A milling spindle's motor shaft turns at 25,000 rpm, and each end of its rotor needs a ring from which the fitter can remove metal until the shaft runs true. The ring sits on a ground seat of 34.05 mm h5, flat against a copper end ring of 36 mm bore and 49 mm outside diameter; at the front end a shaft shoulder 39 mm across, 7 mm from the end ring, covers part of its other face, and widens to 51 mm within another 7 mm. The rotor is pushed through a 50 mm stator bore at assembly, there are 15 mm of free length beyond the rear end ring, the space is dry, and we need 600 a year.

The ring must stay tight at full speed and offer metal that can be spared. A 34 mm H5 bore on the 34.05 mm seat gives 0.028 to 0.05 mm of interference. Spinning opens the bore by only about 0.004 mm (26 MPa / 210,000 MPa x 34 mm), so the ring cannot creep.

The tightest fit stretches the bore by 0.05 / 34, at most about 310 MPa. Soft copper would yield at that, so the ring is 42CrMo4, turned and then ground in the bore.

The outside is 46 mm, which passes the stator with 2 mm to spare all round. The front shoulder widens to 51 mm and bars a drill from the ring's face, so the fitter drills inward from the outside, at mid-length, before the shaft goes into the stator. A hole 2.5 mm across and 4 mm deep there removes 0.15 g at 21 mm mean radius, a correction of about 3 g mm. The wall is 6 mm, so such a hole, with its point, stops 1.5 mm short of the bore. The ring is 7 mm long, which fills the space between the front shoulder and the end ring. Chamfers of 0.5 mm lead the bore onto the shaft.

The model, in OpenSCAD:

```openscad
// Balance ring.

$fn = 96;

ROTOR_BORE = 34;
BALANCE_D = 46;
BALANCE_H = 7;

// A plain diameter with both ends chamfered, as [diameter, height], rising.
function outer(d, z0, z1, c = 0.3) =
    [[d - 2 * c, z0], [d, z0 + c], [d, z1 - c], [d - 2 * c, z1]];

// A plain bore with both mouths chamfered, as [diameter, height], rising.
function inner(d, z0, z1, c = 0.3) =
    [[d + 2 * c, z0], [d, z0 + c], [d, z1 - c], [d + 2 * c, z1]];

// Half section of a round piece from its outside and inside, each as [diameter, height], rising.
module section(outside, inside) {
    reversed = [for (i = [len(inside) - 1 : -1 : 0]) inside[i]];
    polygon([for (p = concat(outside, reversed)) [p[0] / 2, p[1]]]);
}

BALANCE_OUT = outer(BALANCE_D, 0, BALANCE_H);
BALANCE_IN = inner(ROTOR_BORE, 0, BALANCE_H, 0.5);

rotate_extrude()
    section(BALANCE_OUT, BALANCE_IN);
```
